- Removable side panel of a site robot, lifted off by hand for service; it also carries the cooling fan.
- Datum: outer face x = 0, middle of the door y = 0 with the rear at +y, floor z = 0.
- Fills a gap 439.5 long between front and rear covers, under a top cover whose edge is at z = 375. The covers' sides are upright to z = 346, then lean in 17 over 29; the door should continue them.
- Held by M5 collar screws into posts at y = ±183, z = 308.
- Hooks are joined inside at y = -203.5 and -3.5, z = 135 to 169, and a splash guard at y = 149.5, z = 227 to 247.
- Fan: 76 throat, centred at y = 3.5, z = 263; screws on a 71.5 square. It sits inside, against the door, with a finger guard on its inboard side; its screws run on through the door into a louvre, 120 square with a filter mat, that covers the throat outside.
- Light bar 188 x 18 on the leaning part, centred at y = 12.5, with a 3 mm lead.
- Knocks, dust, splashes. 100 a year.

One sheet with one crease follows the neighbouring covers, so laser and press brake make the whole panel. I use 5052 at 2.28 mm: it folds well, doesn't rust at scratches and weighs about 0.9 kg at this size, a third of what steel would. That suits a panel lifted off by hand.

The door is 434.5 mm long, which leaves a seam of 2.5 mm at each end. It runs from 32 to 373 mm above the floor, 2 mm short of the top cover. The crease at 346 mm also stiffens the upper edge where people lean.

All holes are cut flat before bending: 5.5 mm for the two collar screws, the fan's 76 mm throat with four 4.5 mm holes, and 6 mm for the light's lead, hidden under the bar. The hooks and splash guard are welded inside, so no fastener shows there. Powder coating follows.

CAD program (CadQuery, mm):

```python
"""Left door."""

import math
import cadquery as cq

DOOR_T = 2.28
CLEAR = {3: 3.4, 4: 4.5, 5: 5.5, 6: 6.6, 8: 9, 10: 11, 12: 13, 20: 21}  # clearance holes, ISO 273
SIDE_X = 304
SKIRT_Z, CREASE_Z, GROOVE_Z, GROOVE_X = 32, 346, 375, 287
FRONT_SEAM, REAR_SEAM, SEAM = -191, 246, 2.5
DOOR_Y, DOOR_L, DOOR_TOP = (FRONT_SEAM + REAR_SEAM) / 2, REAR_SEAM - FRONT_SEAM - SEAM, GROOVE_Z - 2
SLOPE = math.atan2(SIDE_X - GROOVE_X, GROOVE_Z - CREASE_Z)
LATCH_Y = (DOOR_Y - 183, DOOR_Y + 183)
LATCH_Z = 308
LOUVRE_Y = 31
LOUVRE_Z = 263
FAN_HOLES = 71.5
FAN_BORE = 76
STRIP_Y = 40
STRIP_UP = 15


def folded(t, radius, length, start, crease, end):
    """A bent sheet: its outer face follows the line, and the metal lies to the line's left."""
    angle = math.atan2(crease[0] - end[0], end[1] - crease[1])
    inner = (crease[0] - t, crease[1] - t * math.tan(angle / 2))
    return (
        cq.Workplane("XZ")
        .polyline([
            start,
            crease,
            end,
            (end[0] - t * math.cos(angle), end[1] - t * math.sin(angle)),
            inner,
            (start[0] - t, start[1]),
        ])
        .close()
        .extrude(length / 2, both=True)
        .edges(cq.selectors.NearestToPointSelector((crease[0], 0, crease[1])))
        .fillet(radius + t)
        .edges(cq.selectors.NearestToPointSelector((inner[0], 0, inner[1])))
        .fillet(radius)
    )


def door_blank():
    """A door about its middle, outer face at X = 0, with the holes that both sides have."""
    lean = (DOOR_TOP - CREASE_Z) * math.tan(SLOPE)
    return (
        folded(DOOR_T, 2.5, DOOR_L, (0, SKIRT_Z), (0, CREASE_Z), (-lean, DOOR_TOP))
        .copyWorkplane(cq.Workplane("YZ"))
        .pushPoints([(y - DOOR_Y, LATCH_Z) for y in LATCH_Y])
        .hole(CLEAR[5], DOOR_T + 1)
    )


def strip_place(side):
    """Where a status light lies on a door's slope, in the door's coordinates."""
    origin = (
        -STRIP_UP * math.sin(SLOPE),
        side * (STRIP_Y - DOOR_Y),
        CREASE_Z + STRIP_UP * math.cos(SLOPE),
    )
    return cq.Plane(origin, (0, 1, 0), (math.cos(SLOPE), 0, math.sin(SLOPE)))


door = (
    door_blank()
    .copyWorkplane(cq.Workplane(strip_place(1)))
    .hole(2 * 3, DOOR_T + 1)
    .copyWorkplane(cq.Workplane("YZ", origin=(0, LOUVRE_Y - DOOR_Y, LOUVRE_Z)))
    .hole(FAN_BORE, DOOR_T + 1)
    .copyWorkplane(cq.Workplane("YZ", origin=(0, LOUVRE_Y - DOOR_Y, LOUVRE_Z)))
    .rarray(FAN_HOLES, FAN_HOLES, 2, 2)
    .hole(CLEAR[4], DOOR_T + 1)
)

result = door
```
